Each transformer bay of an outdoor substation is closed by a pair of gates, and this is the body of the left one. Heights are from the ground, and widths from the leaf's own middle. It hangs on two pin hinges with 20 mm barrels, at 507 and 2027 mm, whose axis is 610 mm to the left and 10 mm in front of the frame. The right leaf begins 610 mm to the right. A foam seal 6 mm thick and 20 mm wide on the frame, from 26 to 46 mm and from 2454 to 2474 mm high, is to be squeezed to 4 mm. Cooling air needs two weld-in louvre units of 1000 x 680 mm, one low and one high. The upper one may carry a fan and weigh 27 kg. Rain and sun; 80 a year.

I make the leaf as one shallow pan: 2 mm S235, laser-cut and folded on all four sides, 1200 wide and from 35 to 2465 mm high. Those edges put the rims on the middle of the seal at head and foot, and against the hinge barrels at the side. The rims are 33 mm deep. They stop 4 mm short of the frame to squeeze the foam by a third, and they give the hinges a wall to be welded to.

The openings are 1001 x 681, half a millimetre clear round each louvre, with their middles at 630 and 1890 mm. About 100 mm of sheet stays at each side and 579 mm between them. The welded-in louvre frames stiffen the skin, so I add no ribs.

The folds have an inside radius of 6 mm, and the corners are relieved by 9 mm so that the four rims can be bent without tearing.

The part in CadQuery (millimetres):

```python
"""Left bay leaf."""

import cadquery as cq

SHEET, LONG_FOLD_R = 2, 6  # thickness, and the inside radius of all four folds
BAY_H = 2490
LEAF_W = 1200
LEAF_D = 33
LEAF_Z = 35
LEAF_TOP = BAY_H - 25
LOUVRE_W, LOUVRE_H, LOUVRE_Z = 1000, 680, (630, 1890)  # transformer gates


def about(size, middle=0):
    return middle - size / 2, middle + size / 2


def channel(workplane, span, depth, length, t=SHEET, r=SHEET):
    """A folded channel: its back covers span on the first axis and its legs reach depth on the second."""
    a, b = span
    outer = r + t
    return (
        workplane.moveTo(a, depth)
        .lineTo(a, outer)
        .tangentArcPoint((outer, -outer))
        .lineTo(b - outer, 0)
        .tangentArcPoint((outer, outer))
        .lineTo(b, depth)
        .lineTo(b - t, depth)
        .lineTo(b - t, outer)
        .tangentArcPoint((-r, -r))
        .lineTo(a + outer, t)
        .tangentArcPoint((-r, r))
        .lineTo(a + t, depth)
        .close()
        .extrude(length)
    )


def pan(xs, zs, depth, r=SHEET):
    """A sheet with its outer face on y = 0 and four rims folded to y = depth, the corners relieved."""
    relief = r + SHEET + 1
    upright = cq.Workplane("XY", origin=(0, 0, zs[0] + relief))
    across = cq.Workplane("ZY", origin=(xs[1] - relief, 0, 0))
    sides = channel(upright, xs, depth, zs[1] - zs[0] - 2 * relief, r=r)
    ends = channel(across, zs, depth, xs[1] - xs[0] - 2 * relief, r=r)
    return sides.union(ends)


louvres = (
    cq.Workplane("XZ")
    .pushPoints([(0, z) for z in LOUVRE_Z])
    .rect(LOUVRE_W + 1, LOUVRE_H + 1)
    .extrude(-SHEET)
)

leaf = pan(about(LEAF_W), (LEAF_Z, LEAF_TOP), LEAF_D, LONG_FOLD_R).cut(louvres)

result = leaf
```
